This pinion drives the output gear of a strong small servo and is the most heavily loaded of its pinions. Datum: its axis, with z 0 at the end that carries its wheel; mm.

- Runs greased on a fixed, hardened 2 mm pin, at up to 415 rpm.
- Is driven by an aluminium wheel fixed to it, 2.2 thick, from z 0 to 2.2. The joint must pass 0.29 N m without slipping.
- Drives a tempered stainless gear: 40 teeth, module 0.4, 20°, profile shift -0.3, axis 10.8 away, face from z 2.9 to 6.5. The tooth force is 100 N at stall.
- Lies between thrust faces at z -0.1 and 7.0.
- 100,000 a year.

At stall, 100 N falls on a 3.6 mm face, so the teeth see about 100/(3.6 x 0.4 x 0.35) = 200 MPa in bending and far more on their flanks. That calls for hardened steel, and I choose 42CrMo4.

The centres fix 14 teeth. A shift of +0.3 avoids undercut, thickens the roots and matches the gear's -0.3. The root diameter is 4.84 mm, which leaves 1.4 mm round the 2.02 mm bore.

The blank is hobbed over its whole 6.9 mm length. The first 2.2 mm is turned to 5.8 mm, so cut-down teeth remain there. They press into a hole of the same form in the wheel, and 14 flanks carry the torque instead of friction. The full teeth behind them make a shoulder for the wheel, and a 0.5 mm bevel starts the press.

The full teeth run from z 2.2 to 6.9, past both sides of the gear's face, so end play never shortens the contact.

CAD program (FreeCAD, mm):

```python
"""Third pinion."""

import math
import FreeCAD as App
import Part
from FreeCAD import Vector


class Gear:
    def __init__(self, module, teeth, shift, thinning):
        self.module, self.teeth, self.shift, self.thinning = module, teeth, shift, thinning


class Stub:
    def __init__(self, d, length, lead):
        self.d, self.length, self.lead = d, length, lead


BACKLASH = 0.015
PINION_3 = Gear(0.4, 14, 0.3, BACKLASH)
PRESSURE_ANGLE, END_PLAY = 20, 0.1
GEAR_1_Z = 25
PINION_1_L = 3.6
PINION_3_Z, WHEEL_3_T, TRAIN_TOP_Z = GEAR_1_Z + PINION_1_L + END_PLAY, 2.2, 35.6
PINION_3_L = TRAIN_TOP_Z - PINION_3_Z
STUB_3 = Stub(5.8, WHEEL_3_T, 0.5)
GEAR_EDGE = 0.1
PIN_BORE = 2.02


def polar(radius, angle):
    return Vector(radius * math.cos(angle), radius * math.sin(angle), 0)


def tip_d(gear):
    return gear.module * (gear.teeth + 2 + 2 * gear.shift)


def root_d(gear):
    return gear.module * (gear.teeth - 2.5 + 2 * gear.shift)


def half_tooth(gear, radius):
    """Half the angle that an involute tooth spans at this radius, in radians."""
    alpha, pitch_r = math.radians(PRESSURE_ANGLE), gear.module * gear.teeth / 2
    thickness = gear.module * (math.pi / 2 + 2 * gear.shift * math.tan(alpha)) - gear.thinning
    roll = math.acos(min(1, pitch_r * math.cos(alpha) / radius))
    return thickness / (2 * pitch_r) + math.tan(alpha) - alpha - math.tan(roll) + roll


def tooth_gaps(gear, length):
    """The gaps between a gear's teeth; one tooth stands on +x."""
    pitch, root, rim = 2 * math.pi / gear.teeth, root_d(gear) / 2, tip_d(gear) / 2 + 0.05
    base = gear.module * gear.teeth / 2 * math.cos(math.radians(PRESSURE_ANGLE))
    foot = base if base > root + 0.05 else root
    radii = (foot, (foot + rim) / 2, rim)
    near = [polar(r, half_tooth(gear, r)) for r in radii]
    far = [polar(r, pitch - half_tooth(gear, r)) for r in radii]
    floor = [polar(root, half_tooth(gear, foot)), polar(root, pitch / 2), polar(root, pitch - half_tooth(gear, foot))]
    top = polar(rim + 0.2, pitch / 2)
    edges = [Part.Arc(*near).toShape(), Part.makeLine(near[-1], top), Part.makeLine(top, far[-1]),
             Part.Arc(*reversed(far)).toShape()]
    if foot > root:
        edges.append(Part.makeLine(far[0], floor[-1]))
    edges.append(Part.Arc(*reversed(floor)).toShape())
    if foot > root:
        edges.append(Part.makeLine(floor[0], near[0]))
    gap = Part.Face(Part.Wire(edges)).extrude(Vector(0, 0, length))
    return [gap.rotated(Vector(0, 0, 0), Vector(0, 0, 1), i * 360 / gear.teeth) for i in range(gear.teeth)]


gear = PINION_3
length = PINION_3_L
bore = PIN_BORE
stub = STUB_3

tip, edge = tip_d(gear) / 2, GEAR_EDGE
foot = [(stub.d / 2 - stub.lead, 0), (stub.d / 2, stub.lead), (stub.d / 2, stub.length), (tip, stub.length)]
profile = [(bore / 2, edge), (bore / 2 + edge, 0), *foot, (tip, length - edge), (tip - edge, length),
           (bore / 2 + edge, length), (bore / 2, length - edge)]
points = [Vector(x, 0, z) for x, z in profile]
blank = Part.Face(Part.makePolygon(points + points[:1])).revolve(Vector(0, 0, 0), Vector(0, 0, 1), 360)

result = blank.cut(tooth_gaps(gear, length)).removeSplitter()
Part.show(result)
```
